Refrigerant has to get from a capillary at the back of an ice cream freezer into the cooling jacket near its front. Design the line between them.

The datum is the cylinder's axis at its mouth: x to the right, y to the back. The steel jacket has an outer radius of 57.15 and a 2 mm wall, with a 9.6 mm hole on its left side at y 40. Behind that wall the refrigerant flows through a gap of 4.35 mm. Foam surrounds the jacket out to a radius of 70. The rear bulkhead, from y 280 to 283, has a 14 mm hole at x -120. The capillary's reducer has an 8 mm deep socket for 9.5 mm tube, its floor at y 320, x -120. The case's side is at x -213.

R134a boils here at -20 °C and can reach 10 bar at standstill. 200 a year.

Every joint is a possible leak, so this is one piece of 9.5 x 0.8 mm copper refrigeration tube with a single bend, brazed at its two ends. At 10 bar the wall carries 1 x 7.9 / (2 x 0.8) = 5 MPa, which is little even for soft copper.

The tube leaves the jacket square, turns at x -120 and runs straight back through the bulkhead, with 2.25 mm of air round it in the hole. The bend's radius is 24 mm, two and a half diameters. It starts 96 mm from the axis, so the part inside the foam is straight and the foam needs only a plain notch.

The front end stops level with the jacket's inner face, at x -55.15. Any further in and it would narrow the 4.35 mm gap that the refrigerant flows through.

The model, in OpenSCAD:

```openscad
// Inlet pipe.

$fn = 96;

JACKET_D = 114.3;
JACKET_WALL = 2;
PORT_Y = 40;
PIPE_D = 9.5;
PIPE_WALL = 0.8;
PIPE_R = 24;
STUB_Y = 320;
INLET_X = -120;
PORT_X = JACKET_WALL - JACKET_D / 2;
eps = 0.01;

// Solid rod along the pipe's path, its open ends lengthened by extra
module rod(d, extra = 0) {
    bend_x = INLET_X + PIPE_R;
    bend_y = PORT_Y + PIPE_R;

    // from the jacket port to the bend
    translate([bend_x - eps, PORT_Y, 0])
        rotate([0, 90, 0])
            cylinder(d = d, h = PORT_X - bend_x + eps + extra);

    translate([bend_x, bend_y, 0])
        rotate([0, 0, 180])
            rotate_extrude(angle = 90)
                translate([PIPE_R, 0])
                    circle(d = d);

    // from the bend to the stub end
    translate([INLET_X, bend_y - eps, 0])
        rotate([-90, 0, 0])
            cylinder(d = d, h = STUB_Y - bend_y + eps + extra);
}

difference() {
    rod(PIPE_D);
    rod(PIPE_D - 2 * PIPE_WALL, extra = 1);
}
```
